A contact that leads charging current through the wall of a sealed pod in a pool cleaner. Datum: the floor of the wet charging recess, with heights toward the dry side.
- The charger's plug takes a Ø2.5 mm pin. The recess is 9 mm deep, and the pin should end inside its mouth.
- Wall: 3.5 mm thick. On the dry side it has a gland, Ø4.9 and 2 mm deep, with a 2.5 × 1.5 O-ring.
- A cover plate on the dry side has a Ø6.1 pocket over the pin, its roof at 4.5 mm, with a Ø3.3 hole.
- The lead's contact pushes on from the dry side and reaches down to 7 mm.
- 2 A; 0.3 bar of chlorinated water.
- Fitted from the dry side. 100,000 a year.

The pin stands in pool water for years, so corrosion decides the material: stainless 316, passivated. It conducts poorly, but 20 mm of it at Ø2.5 is about 3 mΩ, and 2 A lose only 12 mW.

The shape is plain wire with one collar, which suits cold heading; two blows upset it. The collar is 5.5 mm across and 1 mm thick. It lies on the wall over the gland, traps the O-ring, and fills the height under the cover plate, so the pin can move neither way. Water pushes it inward with just 0.03 × 19 = 0.6 N.

On the wet side it stands out 7 mm and ends 2 mm inside the recess's mouth. On the dry side it reaches 13 mm, which gives the lead's contact 6 mm to grip. Both ends are chamfered to lead the contacts on and to spare the O-ring.

The model, in CadQuery:

```python
"""Charge pin."""

import cadquery as cq

WALL = 3.5
CONTACT_D, CONTACT_OUT, CONTACT_IN, CONTACT_COLLAR_D, CONTACT_COLLAR_H = 2.5, 7, 13, 5.5, 1


def contact_profile():
    """z = 0 is the floor of the socket. The collar lies on the dry side, on the O-ring's gland."""
    r, collar, top = CONTACT_D / 2, CONTACT_COLLAR_D / 2, WALL + CONTACT_COLLAR_H
    return [(0, -CONTACT_OUT), (r - 0.3, -CONTACT_OUT), (r, 0.6 - CONTACT_OUT), (r, WALL), (collar, WALL), (collar, top), (r, top),
            (r, CONTACT_IN - 0.3), (r - 0.3, CONTACT_IN), (0, CONTACT_IN)]


pin = cq.Workplane("XZ").polyline(contact_profile()).close().revolve(360, (0, 0, 0), (0, 1, 0))

result = pin
```
